This part hangs a ceiling fan's rod in its ceiling cover, so that the fan finds plumb by itself.

Datum: the upper face of the cover's 1 mm steel floor, on the rod's axis.

- Seat: a 48 mm round hole in that floor, with a tab 4 mm wide reaching 3.5 mm inwards. The tab must stop the rod from turning.
- Rod: 22 mm outside diameter, ending 19 mm above the datum.
- A 6 mm cross pin, 40 mm long, lies 3 mm above the datum, square to the tab's direction, and brings in the load: 220 N.
- The rod has M4 threads 14 mm above the datum. The one on the tab's side holds an earth lug; the opposite one may hold this part.
- The ceiling may be 3° out of level.
- Stay within 35 mm of the axis.
- Yearly need: 100,000.

Swinging freely in a round hole calls for a sphere. A 30 mm radius touches the 48 mm seat 18 mm below its centre, well under the equator, so the ball sits deep and can still tilt.

It is moulded in PA6-GF30 as a bowl with 2.5 mm walls, a central sleeve and four thin ribs, open at the top so that the tool pulls straight. The sleeve's bore is 22.4 mm at its top, widening downwards for draft.

The pin should drop into two open saddles in the sleeve. Averaged over the pin's width, the pressure is about 220 / (2 × 2.5 × 6) = 7 MPa. The cut for the saddles is 7.3 mm wide at its top and tapers to 7.3 − 2 × 27 × tan 1° = 6.36 mm at the pin's centre, which leaves 0.18 mm a side. A 7 mm cut would taper to 6.06 mm there and leave 0.03 mm a side, less than the moulding's tolerance, so some pins would wedge above the saddle's floor.

An 8 mm groove takes the 4 mm tab, which leaves play for tilting across it. Windows clear the earth lug and give access to the M4 screw opposite, whose 4.5 mm hole is drilled after moulding. The nylon insulates, so the rod needs its own earth lead.

The part in CadQuery (millimetres):

```python
"""Hanger ball."""

import math
import cadquery as cq

M4_CLEAR = 4.5
CANOPY_Z = 580
CANOPY_T = 1
SEAT_D = 48
BALL_R, BALL_WALL, BALL_RIM, BALL_GATE, GROOVE_W, GROOVE_R = 30, 2.5, 1.5, (3, 1.5, 1), 8, 14.5
BALL_Z = CANOPY_Z + CANOPY_T + math.sqrt(BALL_R ** 2 - (SEAT_D / 2) ** 2)
ROD_Z = 444
ROD_D = 22
ROD_L = 156
ROD_TOP, ROD_BORE = ROD_Z + ROD_L, ROD_D + 0.4
PIN_D = 6
PIN_HOLE = 6.3
BALL_PIN_Z = ROD_TOP - 16
BALL_SCREW_Z = ROD_TOP - 5


def slot_profile(plane, width, z, x=0):
    """An upright slot from z up, BALL_R high; it narrows by 1 degree a side from its width at the top."""
    top = width / 2
    bottom = top - BALL_R * math.tan(math.radians(1))
    return (
        cq.Workplane(plane, origin=(x, 0, z))
        .polyline([(-bottom, 0), (bottom, 0), (top, BALL_R), (-top, BALL_R)])
        .close()
    )


def ball_window(x=0):
    return slot_profile("YZ", 10, BALL_SCREW_Z - BALL_Z - 5, x)


def ball_moulding():
    """A ribbed bowl round a sleeve; the origin is the sphere's centre."""
    top, sleeve_r = ROD_TOP - BALL_Z, ROD_BORE / 2 + BALL_WALL
    above_rim = (
        cq.Workplane("XY", origin=(0, 0, -BALL_RIM))
        .rect(3 * BALL_R, 3 * BALL_R)
        .extrude(2 * BALL_R)
    )
    ball = (
        cq.Workplane("XY")
        .sphere(BALL_R)
        .cut(cq.Workplane("XY").sphere(BALL_R - BALL_WALL))
        .cut(above_rim)
    )

    # ribs
    rib = (
        cq.Workplane("XY", origin=(0, 0, -BALL_RIM))
        .rect(2 * BALL_R, 1.2)
        .extrude(-BALL_R, taper=-0.7)
    )
    ribs = rib.rotate((0, 0, 0), (0, 0, 1), 45).union(rib.rotate((0, 0, 0), (0, 0, 1), -45))

    base = cq.Vector(0, 0, top - BALL_R)
    sleeve = cq.Workplane(obj=cq.Solid.makeCone(sleeve_r + 0.5, sleeve_r, BALL_R, base))
    ball = ball.union(ribs).union(sleeve).intersect(cq.Workplane("XY").sphere(BALL_R))

    # gate stub
    gate = (
        cq.Workplane("XY")
        .box(*BALL_GATE, centered=(True, False, False))
        .translate((0, -BALL_R, -BALL_RIM - BALL_GATE[2]))
    )
    ball = ball.union(gate)

    bore = cq.Solid.makeCone(
        ROD_BORE / 2 + 0.3, ROD_BORE / 2, BALL_R + top, cq.Vector(0, 0, -BALL_R)
    )
    ball = ball.cut(cq.Workplane(obj=bore))

    # groove for the canopy's tab
    groove = (
        cq.Workplane("XY", origin=(0, 0, -BALL_R))
        .center(GROOVE_R + BALL_R / 2, 0)
        .rect(BALL_R, GROOVE_W)
        .extrude(BALL_R, taper=1)
    )
    ball = ball.cut(groove)

    # saddles for the pin
    saddles = slot_profile("XZ", PIN_HOLE + 1, BALL_PIN_Z - BALL_Z - PIN_D / 2)
    ball = ball.cut(saddles.extrude(sleeve_r + 2, both=True))

    ball = ball.cut(ball_window().extrude(sleeve_r + 3))  # in the sleeve, for the earth lug
    ball = ball.cut(ball_window(-sleeve_r - 3).extrude(-BALL_R))  # in the bowl, for the screw
    return ball


BALL_SCREW_HOLE = (-(ROD_BORE / 2 + BALL_WALL + 0.12), 0, BALL_SCREW_Z - BALL_Z)

screw_hole = cq.Workplane("YZ", origin=BALL_SCREW_HOLE).circle(M4_CLEAR / 2).extrude(4, both=True)

result = ball_moulding().cut(screw_hole)
```
